- Closes the motor end of a planetary reducer and carries the input bearing. Distances run from the ring gear's rear face toward the motor.
- Ring gear: 88 mm outside, 75 mm register bore, 5.5 mm deep, then teeth. Ten M3 screws on an 81 mm circle clamp both pieces to a barrel beyond.
- A 66 mm plate turns inside, up to 3.5 mm.
- Bearing 25 x 47 x 12 mm, between 11.5 and 23.5 mm, held both ways.
- Lip seal 28 x 42 x 7 mm, between 25 and 32 mm.
- Motor adapter: joint at 29 mm, centred by its 51 mm bore; four M4 screws on a 58 mm circle, two of them in line with M3 screws, 5 mm of adapter under their heads.
- Load: the motor's reaction, 30 N m, and its weight.
- Grease inside, splashes outside.
- 500 a year.

Only 30 N m passes through here, since the ring gear hands its own torque on to the barrel. Aluminium 6061 is enough: four M4 at about 6 kN hold 4 x 6 x 0.12 x 29 = 84 N m by friction.

What matters is that bearing and register share an axis, because the sun gear hangs on this bearing and, behind it, on the motor's shaft. Both are turned in one chucking. The register spigot is 5.2 mm long and stops 0.3 mm short of the teeth. An O-ring at its root leaves 3.1 mm of plain land for centring.

The bearing goes in from the ring gear's side against a 40 mm shoulder, and a circlip locks it. The seal goes in from the other side. The flange is 88 mm across and 13 mm thick. Behind it the body narrows to 69 mm, which clears the M3 heads by 3.25 mm and leaves 3.5 mm outside the M4 threads, as much as between them and the bearing. A short 51 mm spigot centres the adapter.

CAD program (FreeCAD, mm):

```python
"""Rear ring. The solid's z counts from the ring gear's rear face toward the motor; names in _Y count from 146 mm before that face."""

import FreeCAD as App
import Part
from FreeCAD import Vector
from math import cos, dist, radians, sin


class Tap:
    def __init__(self, size, thread, drilled):  # depths of the thread and of the core hole
        self.size, self.thread, self.drilled = size, thread, drilled


class Ring:
    def __init__(self, bore, outside, width):
        self.bore, self.outside, self.width = bore, outside, width


class Circlip:
    def __init__(self, seat, groove, width, thick, band):
        self.seat, self.groove, self.width, self.thick, self.band = seat, groove, width, thick, band


PITCH = {3: 0.5, 4: 0.7, 5: 0.8, 6: 1.0, 8: 1.25, 10: 1.5}
CLEARANCE = {3: 3.4, 4: 4.5, 5: 5.5, 6: 6.6, 8: 9, 10: 11}
SLIP = 0.04  # off a spigot
CLOSE = 0.01  # off a ground register that centres gears
EDGE = 0.5
FRONT_BEARING = Ring(40, 68, 19)
FRONT_ROOM = 4
REAR_BEARING = Ring(40, 62, 15)
REAR_ROOM = 3
INPUT_BEARING = Ring(25, 47, 12)  # 6005
NEEDLE_CAGE = Ring(10, 13, 16)  # K 10x13x16 on an h5 pin in a G6 bore
THRUST_WASHER = Ring(10, 24, 1)  # AS 1024
INPUT_SEAL = Ring(28, 42, 7)
THIN_GROOVE = 1.3
THIN_DEPTH = 0.75
BORE_CLIP = Circlip(47, 49.5, 1.85, 1.75, 4.4)  # DIN 472
FRONT_BEARING_Y = 74
RIB_Y = FRONT_BEARING_Y + FRONT_BEARING.width
REAR_BEARING_Y = RIB_Y + FRONT_ROOM + REAR_ROOM
SPACER_Y, SPACER_WIDTH = REAR_BEARING_Y + REAR_BEARING.width, 1.5  # ground to the width that gives 0.02 of preload
CARRIER_Y = SPACER_Y + SPACER_WIDTH
CHEEK = 7
PLATE_THICK = 8
WINDOW_Y, WINDOW_LENGTH = CARRIER_Y + CHEEK, NEEDLE_CAGE.width + 2 * THRUST_WASHER.width
PLATE_Y = WINDOW_Y + WINDOW_LENGTH
TEETH_END_Y = PLATE_Y - THRUST_WASHER.width
BARREL_END_Y = 146
BARREL = 88
CAGE_ROOM = 70
REGISTER, REGISTER_GAP = 75, 0.3  # at both ends of the ring gear, wider than its roots: the broach goes right through
RING_CIRCLE, RING_SCREWS, RING_FIRST, RING_TAP = 81, 10, 30, Tap(3, 6, 7.5)
INPUT_BEARING_Y = 157.5
HUB_SHOULDER_Y = INPUT_BEARING_Y + INPUT_BEARING.width
RING_END_Y, RING_NECK = 159, 69
CAGE_ROOM_Y, INPUT_SHOULDER = PLATE_Y + PLATE_THICK + 1, 40
ADAPTER_Y = 175
ADAPTER_SPIGOT = 51
ADAPTER_SPIGOT_Y = 178
ADAPTER_CIRCLE, ADAPTER_FIRST, ADAPTER_TAP = 58, 30, Tap(4, 9, 11)


def section(corners, origin=0):
    """Half section of a round piece as (diameter, height) points. A corner's third value is its chamfer, even or (across, along)."""
    points = []
    for k, (d, z, *chamfer_size) in enumerate(corners):
        if not chamfer_size:
            points.append((d, z - origin))
            continue
        across, along = chamfer_size[0] if isinstance(chamfer_size[0], tuple) else chamfer_size * 2
        for other in (corners[k - 1], corners[(k + 1) % len(corners)]):
            share = (across if other[1] == z else along) / dist((d / 2, z), (other[0] / 2, other[1]))
            points.append((d + (other[0] - d) * share, z + (other[1] - z) * share - origin))
    return points


def half_face(points):
    corners = [Vector(d / 2, 0, z) for d, z in points]
    return Part.Face(Part.makePolygon(corners + corners[:1]))


def circle_of(diameter, count, first=0):
    """Hole centres on a pitch circle."""
    return [(diameter / 2 * cos(a), diameter / 2 * sin(a)) for a in (radians(first + 360 * k / count) for k in range(count))]


def holes(piece, face_z, centres, diameter, depth):
    """Holes down into a face of the piece."""
    return piece.cut([Part.makeCylinder(diameter / 2, depth, Vector(x, y, face_z - depth)) for x, y in centres])


def tapped(piece, face_z, centres, tap):
    piece = holes(piece, face_z, centres, tap.size, tap.thread)
    return holes(piece, face_z, centres, core(tap.size), tap.drilled)


def core(size):
    return round(size - PITCH[size] + 0.01, 1)


RING_HOLES = circle_of(RING_CIRCLE, RING_SCREWS, RING_FIRST)
ADAPTER_HOLES = circle_of(ADAPTER_CIRCLE, 4, ADAPTER_FIRST)


def cord_groove(diameter, floor, start, width):
    return [(diameter, start), (floor, start), (floor, start + width), (diameter, start + width)]


def register_spigot(root, tip):
    """Into the ring gear. Its O-ring lies next to the root, and leaves one unbroken land."""
    groove_y = root + EDGE if tip > root else root - EDGE - THIN_GROOVE
    groove = cord_groove(REGISTER - CLOSE, REGISTER - 2 * THIN_DEPTH, groove_y, THIN_GROOVE)
    return [(REGISTER - CLOSE, root), *groove[::1 if tip > root else -1], (REGISTER - CLOSE, tip, 0.3), (CAGE_ROOM, tip, 0.3)]


def rear_ring_section():
    spigot, seat = ADAPTER_SPIGOT - SLIP, INPUT_BEARING.outside
    groove_y, seal_y = INPUT_BEARING_Y - BORE_CLIP.width, ADAPTER_SPIGOT_Y - INPUT_SEAL.width
    return section([
        *register_spigot(BARREL_END_Y, TEETH_END_Y + REGISTER_GAP)[::-1], (BARREL, BARREL_END_Y, 0.3), (BARREL, RING_END_Y, EDGE),
        (RING_NECK, RING_END_Y), (RING_NECK, ADAPTER_Y, 0.3), (spigot, ADAPTER_Y), (spigot, ADAPTER_SPIGOT_Y, EDGE),
        (INPUT_SEAL.outside, ADAPTER_SPIGOT_Y, (0.4, 1)), (INPUT_SEAL.outside, seal_y), (INPUT_SHOULDER, seal_y), (INPUT_SHOULDER, HUB_SHOULDER_Y),
        (seat, HUB_SHOULDER_Y), (seat, INPUT_BEARING_Y), (BORE_CLIP.groove, INPUT_BEARING_Y), (BORE_CLIP.groove, groove_y), (seat, groove_y),
        (seat, CAGE_ROOM_Y, EDGE), (CAGE_ROOM, CAGE_ROOM_Y)], BARREL_END_Y)


def make_rear_ring():
    thick = RING_END_Y - BARREL_END_Y
    ring = half_face(rear_ring_section()).revolve(Vector(0, 0, 0), Vector(0, 0, 1), 360)
    ring = holes(ring, thick, RING_HOLES, CLEARANCE[RING_TAP.size], thick)
    return tapped(ring, ADAPTER_Y - BARREL_END_Y, ADAPTER_HOLES, ADAPTER_TAP)


result = make_rear_ring()
Part.show(result)
```
